Two cross shafts in a robot's wrist each need a housing for their bearings. One design must serve both places. Distances are from the crossing point of the gears on the shaft.

Both places: a 46 mm bore from 22 to a face at 44, with four M4 threads, 8 deep, on 53 mm; space for a flange up to 62 mm across. The 12 mm shaft runs in two bearings, 28 mm outside and 8 wide, starting at 28 and 62. A gear with a 26 mm hub follows from 71, its rim from 82. Grease must not pass the bore.

One place also carries the swinging wrist: a bearing of 40 × 62 × 12 mm at 63 to 75 with a circlip, and a seal lip on 45 mm diameter at 54.5 to 61.5. That bearing brings up to 4 kN sideways.

600 a year, two per robot.

The 4 kN acts at 69, 19 mm outside the flange. On the 45 mm section with its 24 mm bore that is 76 N m over 8,200 mm³, or 9 MPa, so plain C45 is strong enough. It is too soft for the seal's lip, which would wear a groove in it, so the 45 mm track is induction-hardened to at least 45 HRC before grinding. All functions are round and on one axis, which makes it a turned part, with bearing seats and seal track ground in line.

A 45.96 mm pilot enters the bore from 44 to 28. An O-ring groove in it stops the grease. The flange is 61 mm across and 6 thick, with four 4.5 mm holes; the screw heads end at 54, just short of the seal.

Outside, 45 mm serves as the seal's track and steps to 40 mm for the large bearing, with a circlip groove at 75. Inside, 28 mm seats are parted by a 24 mm shoulder. The outer seat runs on to the end at 81, which leaves room for the gear's hub and 1 mm before its rim.

CAD program (CadQuery, mm):

```python
"""Bearing carrier."""

import cadquery as cq

LEAD = 0.5
PLAY = 0.04
CLEAR_M4 = 4.5
CLIP_40_GROOVE, CLIP_40_SLOT = 37.5, 1.85  # DIN 471
B6001_OUTSIDE, B6001_WIDTH = 28, 8
B6908_BORE, B6908_WIDTH = 40, 12
SEAL_45_BORE = 45
HOUSING_NEAR = -44
CARRIER_PILOT = 46
CARRIER_SCREWS_D = 53
SHAFT_SHOULDER = 28
SHAFT_CLIP = 70
CROSS_BEARINGS = (SHAFT_SHOULDER, SHAFT_CLIP - B6001_WIDTH)
CROSS_BORE = 24
SUPPORT_AT = 63
CARRIER_END = 81
CARRIER_D = 61
CARRIER_FLANGE = 50
GLAND_BORE, GLAND_CORD, GLAND_MIDDLE = CARRIER_PILOT - 4, 2.5, 39  # for an O-ring round a spigot


def sink_groove(body, d, start, end):
    tool = cq.Workplane("XY", origin=(0, 0, start)).circle(d).circle(d / 2).extrude(end - start)
    return body.cut(tool)


pilot_r = (CARRIER_PILOT - PLAY) / 2
flange_r = CARRIER_D / 2
seal_r = SEAL_45_BORE / 2
support_r = B6908_BORE / 2
seat_r = B6001_OUTSIDE / 2
bore_r = CROSS_BORE / 2
flange_start = -HOUSING_NEAR
shoulder_start = SHAFT_SHOULDER + B6001_WIDTH
shoulder_end = CROSS_BEARINGS[1]

# Outside and bore of the turned piece, each with its lead-ins
outside = [
    (pilot_r - LEAD, SHAFT_SHOULDER),
    (pilot_r, SHAFT_SHOULDER + LEAD),
    (pilot_r, flange_start),
    (flange_r - LEAD, flange_start),
    (flange_r, flange_start + LEAD),
    (flange_r, CARRIER_FLANGE - LEAD),
    (flange_r - LEAD, CARRIER_FLANGE),
    (seal_r, CARRIER_FLANGE),
    (seal_r, SUPPORT_AT - LEAD),
    (seal_r - LEAD, SUPPORT_AT),
    (support_r, SUPPORT_AT),
    (support_r, CARRIER_END - LEAD),
    (support_r - LEAD, CARRIER_END),
]
bore = [
    (seat_r + LEAD, SHAFT_SHOULDER),
    (seat_r, SHAFT_SHOULDER + LEAD),
    (seat_r, shoulder_start),
    (bore_r + LEAD, shoulder_start),
    (bore_r, shoulder_start + LEAD),
    (bore_r, shoulder_end - LEAD),
    (bore_r + LEAD, shoulder_end),
    (seat_r, shoulder_end),
    (seat_r, CARRIER_END - LEAD),
    (seat_r + LEAD, CARRIER_END),
]
carrier = cq.Workplane("XZ").polyline(outside + bore[::-1]).close().revolve(360, (0, 0, 0), (0, 1, 0))

# Grooves for the clip and the O-ring
clip_at = SUPPORT_AT + B6908_WIDTH
carrier = sink_groove(carrier, CLIP_40_GROOVE, clip_at, clip_at + CLIP_40_SLOT)
carrier = sink_groove(carrier, GLAND_BORE, GLAND_MIDDLE - 0.7 * GLAND_CORD, GLAND_MIDDLE + 0.7 * GLAND_CORD)

# Screw holes through the flange
holes = (
    cq.Workplane("XY", origin=(0, 0, flange_start))
    .polarArray(CARRIER_SCREWS_D / 2, 45, 360, 4)
    .circle(CLEAR_M4 / 2)
    .extrude(CARRIER_FLANGE - flange_start)
)

result = carrier.cut(holes)
```
